A car wash's spray arm hangs from a vertical spindle, and this part holds the spindle's bearings in the 5 mm floor of a trolley, which has a 78.2 mm hole and six 9 mm holes on a 102 mm circle. Measured upward from the floor's top, two 6008 bearings (40 x 68 x 15 mm) start at 7 and 71 mm with a loose spacer between their outer rings, a 45 x 62 x 8 mm lip seal sits from 7 mm below to 1 mm above, and a gear 186 mm across turns from 94 mm up, with a 52 mm hub reaching down to the upper bearing. The arm weighs about 33 kg and its jets bring 139 N·m, or 2.2 kN on each bearing; water and detergent reach it from below, and 300 are needed a year.

Both bearing seats must share one axis, so they are bored in one piece, turned from 304 hollow bar and passivated. One 68 mm bore runs from the top down to a 3 mm shoulder; lower bearing, spacer and upper bearing go in from above, and the shoulder carries the arm's weight. The jets' load turns with the arm and would make loose outer rings creep, so the bore is finished to N7 and the bearings are pressed in. A groove for a 68 mm circlip holds the stack down. Below the shoulder the bore is 62 mm for the seal.

Outside, a 78 mm pilot centres the housing in the floor, and a flange 118 mm across and 12 mm thick lies on top of it. Six M8 threads in the flange take screws from below. The moment pulls the hardest-loaded one with 4 x 139 / (6 x 0.102) = 0.9 kN.

Above the flange the body is 84 mm across, an 8 mm wall round the bearings. It ends 92 mm above the floor, 2 mm under the gear.

CAD program (CadQuery, mm):

```python
"""Spindle housing. The solid's z counts up from the pilot's lower end, 10 mm below the top of the trolley's floor; the constants from 2320 to 2422 are heights above the ground."""

import cadquery as cq

FRAME_T = 5
FRAME_Z = 2325
FLOOR_Z = FRAME_Z + FRAME_T
BEARING_6008 = (40, 68, 15)
BEARING_Z = (2337, 2401)
GEAR_Z = BEARING_Z[1] + BEARING_6008[2]
HOUSING_Z, HOUSING_TOP, HOUSING_PILOT, HOUSING_SCREWS = 2320, 2422, 78, 102


def section(*steps):
    """Half the section of a turned piece, from (diameter, z) points."""
    return cq.Workplane("XZ").polyline([(d / 2, z) for d, z in steps]).close()


def groove(z0, z1, floor, mouth):
    return section((floor, z0), (mouth, z0), (mouth, z1), (floor, z1))


HOUSING_L, HOUSING_SEAT = HOUSING_TOP - HOUSING_Z, BEARING_Z[0] - HOUSING_Z
HOUSING_FOOT = FLOOR_Z - HOUSING_Z
HOUSING_OUT = [(HOUSING_PILOT - 2, 0), (HOUSING_PILOT, 1), (HOUSING_PILOT, HOUSING_FOOT), (118, HOUSING_FOOT), (118, HOUSING_FOOT + 12), (84, HOUSING_FOOT + 12), (84, HOUSING_L - 1), (82, HOUSING_L)]
HOUSING_IN = [(63.6, 0), (62, 0.8), (62, HOUSING_SEAT), (BEARING_6008[1], HOUSING_SEAT), (BEARING_6008[1], HOUSING_L - 1), (BEARING_6008[1] + 2, HOUSING_L)]
HOUSING_GROOVE = (GEAR_Z - HOUSING_Z, GEAR_Z - HOUSING_Z + 2.65, 71)  # DIN 472, 68

housing = section(*HOUSING_OUT, *reversed(HOUSING_IN)).revolve(360, (0, 0, 0), (0, 1, 0))
housing = housing.cut(groove(*HOUSING_GROOVE, 60).revolve(360, (0, 0, 0), (0, 1, 0)))
housing = housing.cut(
    cq.Workplane("XY").polarArray(HOUSING_SCREWS / 2, 0, 360, 6).circle(8 / 2).extrude(HOUSING_L)
)

result = housing
```
